A slotted steel channel wraps a gym rack's upright, a 75 mm square tube with 3 mm walls, and must stand 12.5 mm off its front face. This piece passes through the tube from front to rear and holds both legs of the channel, which are 100 mm apart inside. An M8 x 25 countersunk screw comes through each 6 mm leg on the piece's axis. The channel has to slide over sideways before the screws go in. In front of the tube, 25 mm pins pass 11.5 mm above and below that axis. A dropped bar can press either leg toward the tube with 9.5 kN. There are sixteen to a rack, 8,000 a year.

The piece sets a distance and carries two threads, so it is a turned bar of weldable S235, 99 mm long. That is 1 mm less than the gap between the legs, so the channel slides over; the rear screw then draws its leg in.

A head, 20 mm across and 12.5 mm long, seats on the tube's front wall and fixes the stand-off without measuring. Its 10 mm radius clears the pins by 1.5 mm. The 16 mm shank leaves a shoulder of about 107 mm² round its hole, so 9.5 kN gives some 89 MPa if one spacer takes it all. Forward pressure on the rear leg goes into a weld round the shank at the rear wall.

About 19 mm of each screw enters the piece. The M8 threads are therefore 22 mm deep in holes drilled to 26 mm, which leaves room for the tap's lead. The outer edges have 1 mm chamfers.

The part in OpenSCAD (millimetres):

```openscad
// Weld spacer.

$fn = 96;

TUBE = 75;
M8 = 8;
M8_CORE = 6.8;
SPACER_D = 16;
SPACER_HEAD_D = 20;
SPACER_OUT = 12.5;
SPACER_THREAD = 22;
SPACER_DRILLED = 26;
CHANNEL_PLAY = 1;  // between the spacer and the channel's rear leg, until the rear screw draws the leg in
SPACER_L = TUBE + 2 * SPACER_OUT - CHANNEL_PLAY;
CHAMFER = 1;

// A round piece from the corners [diameter, z] of its half section.
module turned(profile) {
    rotate_extrude()
        polygon([for (p = profile) [p[0] / 2, p[1]]]);
}

// Held in the channels' drill jig, it is welded all round at the rear wall, and beside its head only, clear of the pins.
c = CHAMFER;
cone = M8_CORE / 2 * tan(20);
hole = [
    [0, SPACER_DRILLED],
    [M8_CORE, SPACER_DRILLED - cone],
    [M8_CORE, SPACER_THREAD],
    [M8, SPACER_THREAD],
    [M8, 0]
];
outside = [
    [SPACER_HEAD_D - 2 * c, 0],
    [SPACER_HEAD_D, c],
    [SPACER_HEAD_D, SPACER_OUT],
    [SPACER_D, SPACER_OUT],
    [SPACER_D, SPACER_L - c],
    [SPACER_D - 2 * c, SPACER_L]
];

turned(concat(
    hole,
    outside,
    [for (i = [len(hole) - 1 : -1 : 0]) [hole[i][0], SPACER_L - hole[i][1]]]
));
```
